- Front cross member of a die bonder's base frame. The front posts of two equipment racks stand on it.
- Datum: middle of its top face; x to the rear, y across, z up.
- Ends: two steel legs, 80 mm square and centred on x 0, with inner faces at y ±725.
- On top: four folded sheet posts at y ±98 and ±623, covering x 1 to 40; two cable trays at y ±675, from x 23 to the rear; a removable sheet floor with 4.5 mm holes at x 25, y ±52.
- Front, at x -40: two pads 60 wide and 30 high, centred at y ±520, z -25. They hold the door sill.
- Load: 0.6 kN of rack equipment, at worst all at mid-length.
- Room below: a floor sheet at z -80.
- Quantity: 12 a year, for a dry cleanroom.

Everything on this member needs a flat face to be welded or screwed to, and its ends butt against two legs. A rectangular tube in S235, sawn to 1450 mm, does that without further shaping.

The section is 80 x 60 x 4 mm. Its 80 mm width matches the legs and reaches under the full depth of the posts. The 60 mm front has 48 mm of flat between its rounded corners, enough for the 30 mm pads.

With 0.6 kN at the middle and the ends taken as free to turn, the stress is 600 x 1450 / 4 / 19 100 = 11 MPa and the sag about 0.3 mm, so 60 mm is high enough.

The removable floor is held by two M4 threads in the top wall. Nobody can reach a nut inside the closed tube, and 4 mm of steel gives nearly six turns. A 5 mm vent hole sits at mid-length in the rear wall.

The part in build123d (millimetres):

```python
"""Sill tube."""

import itertools
from build123d import *

UP = (0, 0, 1)
DOWN = (0, 0, -1)
FRONT = (-1, 0, 0)
REAR = (1, 0, 0)
LEFT = (0, 1, 0)


def pm(half, middle=0):
    return (middle - half, middle + half)


def grid(*values):
    """Every combination of the given x, y and z."""
    return list(itertools.product(*(v if isinstance(v, (tuple, list)) else (v,) for v in values)))


def moved(place, points):
    return [tuple((place * Pos(*p)).position) for p in points]


SHEET = 2
TUBE_VENT = 5
TUBE, TUBE_WALL, SILL_TUBE_H = 80, 4, 60
TUBE_CORNER = 1.5  # outer radius of hollow sections, in walls
FRAME_X, LEG_Y = (177, 989), 765
NICHE_X = 298
NICHE_FLOOR_SCREWS = grid(-96, pm(52), SHEET)
CUT = Mode.SUBTRACT


def span(size):
    return tuple(sorted(size)) if isinstance(size, tuple) else pm(size / 2)


def sketch_plane(along, at):
    return {"x": (Plane.YZ.offset(at), REAR), "y": (Plane.XZ.offset(-at), LEFT), "z": (Plane.XY.offset(at), UP)}[along]


def draw(sketch, corners):
    """Sketches an outline; a corner's third number is its radius."""
    Polygon(*[c[:2] for c in corners], align=None)
    for c in corners:
        if len(c) > 2 and c[2] > 0:
            fillet(sketch.vertices().sort_by_distance((c[0], c[1], 0))[0], c[2])


def prism(corners, size, along="z", mode=Mode.ADD):
    """Extrudes an outline."""
    start, end = span(size)
    plane, way = sketch_plane(along, start)
    with BuildSketch(plane) as outline:
        draw(outline, corners)
    extrude(outline.sketch, end - start, dir=way, mode=mode)


def pad(x, y, z, r=0, along="z", mode=Mode.ADD):
    """Extrudes a rectangle with corners of radius r."""
    sizes = {"x": x, "y": y, "z": z}
    length = sizes.pop(along)
    (u0, u1), (v0, v1) = map(span, sizes.values())
    prism([(u0, v0, r), (u1, v0, r), (u1, v1, r), (u0, v1, r)], length, along, mode)


def pocket(x, y, z, r=0, along="z"):
    pad(x, y, z, r, along, CUT)


def tube(x, y, z, wall, along):
    pad(x, y, z, TUBE_CORNER * wall, along)
    inside = [s if axis == along else (span(s)[0] + wall, span(s)[1] - wall) for axis, s in zip("xyz", (x, y, z))]
    pocket(*inside, wall / 2, along)


def bosses(d, points, length, way=UP, mode=Mode.ADD):
    with Locations(*[Plane(p, z_dir=way).location for p in points]):
        Cylinder(d / 2, length, align=(Align.CENTER, Align.CENTER, Align.MIN), mode=mode)


def holes(d, points, depth, way=DOWN):
    bosses(d, points, depth, way, CUT)


with BuildPart() as part:
    tube(TUBE, 2 * LEG_Y - TUBE, (-SILL_TUBE_H, 0), TUBE_WALL, "y")
    holes(TUBE_VENT, [(TUBE / 2, 0, -SILL_TUBE_H / 2)], TUBE_WALL, FRONT)
    holes(4, moved(Pos(NICHE_X - FRAME_X[0], 0, -SHEET), NICHE_FLOOR_SCREWS), TUBE_WALL)

result = part.part
```
